Please design the end piece for the heel spring of a prosthetic foot. It passes the sole's pull, 2,350 N in running, into the spring's cut carbon end, and it lets the sole snap on and stay on.

All sizes are from the top edge of the spring's end, which is 33 mm wide and 4.5 mm thick. The sole's pocket has a seat level with the spring's underside and a rear wall 1.4 mm behind the end. A lip reaches 3.5 mm forward from that wall, its underside 1.2 mm above the spring, rising 1 degree forward. Between its cheeks the pocket is 33.4 mm wide at the wall, with radii of 2 mm up its rear corners and 0.8 mm under the lip. The spring is pressed down past the lip during assembly, and adhesive goes into the pocket. The piece should be 0.6 mm longer than its space, to keep the sole taut.

Salt water reaches it. We need 2,000 a year.

The cap covers the end and the last 6 mm of the top, and leaves the underside free to lie on the seat. Its nose is 2 mm thick where the pocket leaves 1.4 mm, so the extra 0.6 mm keeps the sole taut.

Less its 0.9 mm bevel and its rounded corners and top edge, the nose bears on the pocket's wall over 29 × 4 mm, where the pull makes 20 MPa. That calls for a hard grade, 75 Shore D polyurethane, and for the polyether type, since salt water breaks down the polyester type. The top is 1.2 mm thick and follows the lip's 1 degree slope, so the lip bears flat on it. A 0.9 mm bevel at the nose's lower edge leads it down past the lip. A bead 2 mm wide and 1.3 mm high crosses the top just in front of the lip.

It is injection moulded, parted along the underside, with the sides drafted by 1 degree and the nose's inner face by 3 degrees. It is glued to the spring before the sole goes on. The glue must also fill the gap that this draft leaves at the cut end, up to 0.24 mm at the lower edge, so that the whole end takes the pull.

The model, in CadQuery:

```python
"""Heel cap. A shoe over the top and the end of the heel spring.

Y points to the rear, Z up. The top edge of the spring's end lies at Y 48, Z 9.
"""

from math import radians, tan
import cadquery as cq

LEAF_W = 40
HEEL_END_T = 4.5
HEEL_END = 48
HEEL_SEAT = 4.5
HEEL_TAPER = [(-28, LEAF_W / 2), (-10, 16.5)]  # from the spring's rear end, half width: it leaves room for thick cheeks on the sole
DRAFT = 1
POCKET_CORNER = 2
POCKET_EAVE = 0.8
PRELOAD = 0.6  # the pocket ends so much short of the cap, which keeps the sole taut
HEEL_CAP_NOSE, HEEL_CAP_T, HEEL_CAP_Y = 2, 1.2, 42
BEAD_Y, BEAD_W, BEAD_H = 44.2, 2, 1.4  # across the heel cap, in front of the lip; its height counts from HEEL_ROOF, 0.1 mm under the sloping top
HEEL_WALL_Y = HEEL_END + HEEL_CAP_NOSE - PRELOAD
HEEL_ROOF = HEEL_SEAT + HEEL_END_T + HEEL_CAP_T
CAP_DRAFT = 3
CAP_BEVEL = 0.9


def heel_roof(y):
    """A point of the lip's underside, which has just the draft that its core needs."""
    return y, HEEL_ROOF + (HEEL_WALL_Y - y) * tan(radians(DRAFT))


def cap_seat(thickness, nose, length):
    """Side view of a cap's underside, from the top edge of the leaf's end: the bevel that leads its nose in, then that end and the leaf's top."""
    return [(-nose, CAP_BEVEL - thickness), (CAP_BEVEL - nose, -thickness), (-thickness * tan(radians(CAP_DRAFT)), -thickness), (0, 0), (length, 0)]


def heel_cap_seat(length):
    """The heel cap's underside, as corners in the foot's side view."""
    return [(HEEL_END - y, HEEL_SEAT + HEEL_END_T + z) for y, z in cap_seat(HEEL_END_T, HEEL_CAP_NOSE, length)]


back, half = HEEL_END + HEEL_CAP_NOSE, HEEL_TAPER[-1][1]

cap = (
    cq.Workplane("YZ")
    .polyline([*heel_cap_seat(HEEL_END - HEEL_CAP_Y)[::-1], heel_roof(back), heel_roof(HEEL_CAP_Y)])
    .close()
    .extrude(half, both=True)
    .edges("|X").edges(">Y").edges(">Z")
    .fillet(POCKET_EAVE)
)

bead_top = BEAD_W / 2 - BEAD_H / tan(radians(80))
bead = (
    cq.Workplane("YZ", origin=(0, BEAD_Y, HEEL_ROOF))
    .polyline([(-BEAD_W / 2, 0), (BEAD_W / 2, 0), (bead_top, BEAD_H), (-bead_top, BEAD_H)])
    .close()
    .extrude(half, both=True)
)

# The plan raised from the seat, with walls that lean inward
plan = cq.Sketch().rect(2 * half, back - HEEL_CAP_Y).vertices(">Y").fillet(POCKET_CORNER).reset()
prism = (
    cq.Workplane("XY", origin=(0, (HEEL_CAP_Y + back) / 2, HEEL_SEAT))
    .placeSketch(plan)
    .extrude(10, taper=DRAFT)
)

result = cap.union(bead).intersect(prism)
```
